A mower's fuel tank sits on a cross tube, and two feet keep it there. The tube is 50 mm high and 40 mm deep. The tank's flat steel floor, 2 mm thick, rests on its top, with the tank's middle over the tube's middle. Each foot hangs from the floor against the tube's front face, 220 mm to one side of the centreline. An M8 bolt passes through foot and tube, 25 mm below the tank's floor. A sleeve welded into the tube keeps the bolt from crushing it.

The full tank weighs about 11 kg, and its centre of gravity lies about 45 mm above the tube. Allow three times its weight in any direction for jolts, which is 160 N for each foot. Petrol, rain and vibration. 600 a year.

The tube carries the weight, so a foot only keeps the tank from sliding, lifting or tipping. I use a flat tab of 3 mm S355, laser cut and welded under the tank's floor.

It is 50 mm wide and hangs 45 mm, which stops 5 mm short of the tube's lower edge. The 9 mm hole lies 25 mm down, at the tube's mid-height. In a jolt, 160 N on an 8 mm bolt in 3 mm plate is under 7 MPa. The thickness comes from bending: a forward jolt tips the tank over the tube's front edge, and the 160 N acts 45 + 25 = 70 mm above the bolt. That is 11.2 N m on the 41 mm of plate beside the hole, or about 180 MPa, half the yield strength of S355. Plate of 2 mm would reach 410 MPa and stay bent.

Once the bolt is tight, the tab lies flat on the tube and can't flutter. The lower corners are rounded to 12 mm, since hands reach in there for the bolt. It is coated together with the tank.

The part in OpenSCAD (millimetres):

```openscad
// Tank foot.

$fn = 96;

CLEAR_8 = 9;  // clearance hole
TUBE_H = 50;
TANK_FOOT = [50, 45, 3];
CORNER_R = 12;
eps = 0.01;

wide = TANK_FOOT[0];
high = TANK_FOOT[1];
thick = TANK_FOOT[2];

// A flat plate below the x axis, with its two lower corners rounded.
module outline() {
    hull() {
        translate([-wide / 2, -high / 2])
            square([wide, high / 2]);
        for (x = [-1, 1])
            translate([x * (wide / 2 - CORNER_R), -high + CORNER_R])
                circle(CORNER_R);
    }
}

difference() {
    linear_extrude(thick)
        outline();
    translate([0, -TUBE_H / 2, -eps])
        cylinder(d = CLEAR_8, h = thick + 2 * eps);
}
```
